Eight cables and an air hose, a bundle about 80 mm across, rise through the middle of a palletizing robot's waist, and this part keeps them apart from the gears and grease. Depths are taken downward from the top face of the gear housing's neck, which holds the part in a 113 mm bore. A ball bearing of 110 mm bore sits at 71 to 87 mm; it carries a gear that spins round the part and loads it with up to 2.8 kN. A lip seal for 110 mm runs at 253 to 265 mm, where the part turns at up to 20 rpm. Between bearing and seal, a rotating tube leaves a 120 mm opening. Production needs 150 a year.

One C45 tube serves as cable duct, bearing journal and seal track. The bearing and seal fix the outside near 110 mm. A 5 mm wall then leaves a 100 mm bore for the 80 mm bundle. Bearing load acts 59 mm below the held length and bends the tube with only about 4 MPa.

The sleeve goes in from above, so its diameters grow upward. The lowest 184 mm is 109.96 mm and passes freely through the bearing before it runs in the seal. The next 68 mm is 109.986 mm, a close sliding fit in the inner ring, whose load stands still. The top 20 mm is 113.08 mm and is pressed into the neck.

A 120 mm collar, 4 mm thick, stops it on the neck's face. The lower end reaches 272 mm, 7 mm past the seal. It is turned, then ground on the three working lengths.

The lower end has to enter the seal on the way down. The 0.8 mm chamfer of the other edges would leave it an edge of 108.4 mm, about the size of the free lip, which it could fold or cut. So that end has a smooth lead-in 5 mm long at 30° to the axis, down to 104.2 mm; it ends 2 mm short of the seal.

CAD program (build123d, mm):

```python
"""Waist sleeve."""

import math
from collections import namedtuple
from build123d import *

def polar(radius, angle):
    return radius * math.cos(math.radians(angle)), radius * math.sin(math.radians(angle))


def bolt_circle(diameter, count, start=0.0):
    return [polar(diameter / 2, start + 360 * k / count) for k in range(count)]


PRESS = 0.08
SLIP = 0.04
STANDING = 0.014  # the play in an inner ring whose load stands still, or that slides to take its preload (g6)
LEAD_IN = 1  # the chamfer of seats and shafts
Centre = namedtuple("Centre", "bearing wall length screw bolts flange")
WAIST_CENTRE = Centre((110, 140, 16), 5, 276, 8, bolt_circle(170, 6), 190)  # 61822
SLEEVE_STEP = 3  # a sleeve's press seat is so much larger than its tube
SEAL_LEAD = (5, 30)  # the smooth taper that opens the seal's lip: length, angle to the axis
ALONG = {"x": lambda u, v, w: Vector(w, u, v), "y": lambda u, v, w: Vector(u, w, v), "z": lambda u, v, w: Vector(u, v, w)}


def outline(corners, level=0.0, axis="z"):
    """A face across an axis. Corners run counterclockwise: (u, v), (u, v, fillet), or (u, v, radius, mark), with any fourth entry as the mark, for a circle that the outline wraps."""
    count, spot = len(corners), [Vector(c[0], c[1]) for c in corners]
    wrap = [c[2] if len(c) > 3 else 0 for c in corners]
    lines = []
    for k in range(count):
        n = (k + 1) % count
        step = spot[n] - spot[k]
        out = step.normalized().rotate(Axis.Z, -math.degrees(math.acos((wrap[k] - wrap[n]) / step.length)))
        lines.append([spot[k] + out * wrap[k], spot[n] + out * wrap[n]])
    ways, lengths, middles = [(b - a).normalized() for a, b in lines], [(b - a).length for a, b in lines], {}
    for k, corner in enumerate(corners):
        turn = math.atan2(ways[k - 1].cross(ways[k]).Z, ways[k - 1].dot(ways[k]))
        if wrap[k]:
            middles[k] = spot[k] + (lines[k - 1][1] - spot[k]).rotate(Axis.Z, math.degrees(turn) % 360 / 2)
        elif len(corner) > 2:
            back = min(corner[2] * math.tan(abs(turn) / 2), 0.49 * lengths[k - 1], 0.49 * lengths[k])
            lines[k - 1][1], lines[k][0] = spot[k] - ways[k - 1] * back, spot[k] + ways[k] * back
            middles[k] = spot[k] + (ways[k] - ways[k - 1]).normalized() * back * math.tan(abs(turn) / 4)
    edges, place = [], lambda p: ALONG[axis](p.X, p.Y, level)
    for k in range(count):
        if k in middles:
            edges.append(Edge.make_three_point_arc(place(lines[k - 1][1]), place(middles[k]), place(lines[k][0])))
        edges.append(Edge.make_line(place(lines[k][0]), place(lines[k][1])))
    return Face(Wire(edges))


def turned(profile):
    """A solid of revolution about z, from corners (radius, z) or (radius, z, fillet)."""
    return Solid.revolve(outline(profile, 0, "y"), 360, Axis.Z)


Seat = namedtuple("Seat", "on d depth inner fit lead", defaults=[0, True, True])  # a bore, and the opening in its floor; one that fits has a lead-in
Holes = namedtuple("Holes", "on at d depth kind sink", defaults=["drill", None])  # drill, spot (flat-bottomed), bore, tap, port (fine thread), ream or clamp; sink: a counterbore
PITCH = {3: 0.5, 4: 0.7, 5: 0.8, 6: 1, 8: 1.25, 10: 1.5, 12: 1.75, 16: 2, 20: 2.5}
TAP_DRILL = {3: 2.5, 4: 3.3, 5: 4.2, 6: 5, 8: 6.8, 10: 8.5, 12: 10.2, 16: 14, 20: 17.5}
PORT_PITCH = 1
RUN_OUT, POINT = 3, 0.3  # pitches drilled past a thread; the drill's point, in diameters


def drilled(cut):
    """Diameter and full depth of the drill that makes a hole."""
    if cut.kind == "port":
        return cut.d - PORT_PITCH, cut.depth + RUN_OUT * PORT_PITCH
    if cut.kind == "tap":
        return TAP_DRILL[cut.d], cut.depth + RUN_OUT * PITCH[cut.d]
    return (cut.d - (0.2 if cut.d < 13 else 0.5), cut.depth + 2) if cut.kind == "ream" else (cut.d, cut.depth)


def cutters(cuts):
    """What the machining takes out of a piece."""
    for cut in cuts:
        if isinstance(cut, Seat):
            r, lead = cut.d / 2, LEAD_IN * (cut.fit and cut.lead)
            mouth = [(r, -lead), (r + lead, 0)] if lead else [(r, 0)]
            yield turned([(0, -cut.depth), (r, -cut.depth), *mouth, (0, 0)]).moved(cut.on.location)
        elif isinstance(cut, Holes):
            d, depth = drilled(cut)
            profile = [(0, -depth - POINT * d * (cut.kind not in ("spot", "bore"))), (d / 2, -depth)] + ([(d / 2, -cut.depth), (cut.d / 2, -cut.depth)] if d != cut.d else [])
            profile += [(cut.d / 2, -cut.sink[1]), (cut.sink[0] / 2, -cut.sink[1]), (cut.sink[0] / 2, 0)] if cut.sink else [(cut.d / 2, 0)]
            hole = turned([*profile, (0, 0)])
            yield from (hole.moved(cut.on.location * Pos(u, v)) for u, v in cut.at)


def machined(blank, cuts):
    with BuildPart() as part:
        add(blank)
        for cut in cuts:
            if tools := list(cutters([cut])):
                add(tools, mode=Mode.SUBTRACT)
    return part.part


Turning = namedtuple("Turning", "start outside bore cuts chamfer", defaults=[(), (), LEAD_IN])


def stepped(steps, start, chamfer, way):
    """The corners (radius, z) of an outside (way 1) or a bore (way -1), with every proud edge chamfered."""
    points, z = [], start
    for k, (d, length) in enumerate(steps):
        r, cut = d / 2, []
        for n in (k - 1, k + 1):
            rise = way * (d - steps[n][0]) / 2 if 0 <= n < len(steps) else 2 * chamfer
            cut.append(min(chamfer, rise / 2, length / 3) if d and rise > 0.4 else 0)
        points += [(r - way * cut[0], z), (r, z + cut[0])] if cut[0] else [(r, z)]
        z += length
        points += [(r, z - cut[1]), (r - way * cut[1], z)] if cut[1] else [(r, z)]
    return points


def contours(piece):
    length = sum(step[1] for step in piece.outside)
    return stepped(piece.outside, piece.start, piece.chamfer, 1), stepped(piece.bore or [(0, length)], piece.start, piece.chamfer, -1)


def sleeve(centre, ring):
    """ring: how far under the collar the bearing's seat ends. Below it the tube slides through the bearing and runs in the lip seal."""
    d = centre.bearing[0]
    return Turning(-centre.length + 4, [(d - SLIP, centre.length - 4 - ring), (d - STANDING, ring - 20), (d + SLEEVE_STEP + PRESS, 20), (d + 10, 4)], [(d - 2 * centre.wall, centre.length)], chamfer=0.8)


WAIST_SLEEVE = sleeve(WAIST_CENTRE, 88)
piece = WAIST_SLEEVE

outside, bore = contours(piece)
(_, low), (r, _) = outside[:2]  # the lower end's chamfer, which gives way to the lead-in
length, angle = SEAL_LEAD
outside[:2] = [(r - length * math.tan(math.radians(angle)), low), (r, low + length)]
with BuildPart() as part:
    revolve(outline(outside + bore[::-1], 0, "y"), Axis.Z)

result = machined(part.part, piece.cuts)
```
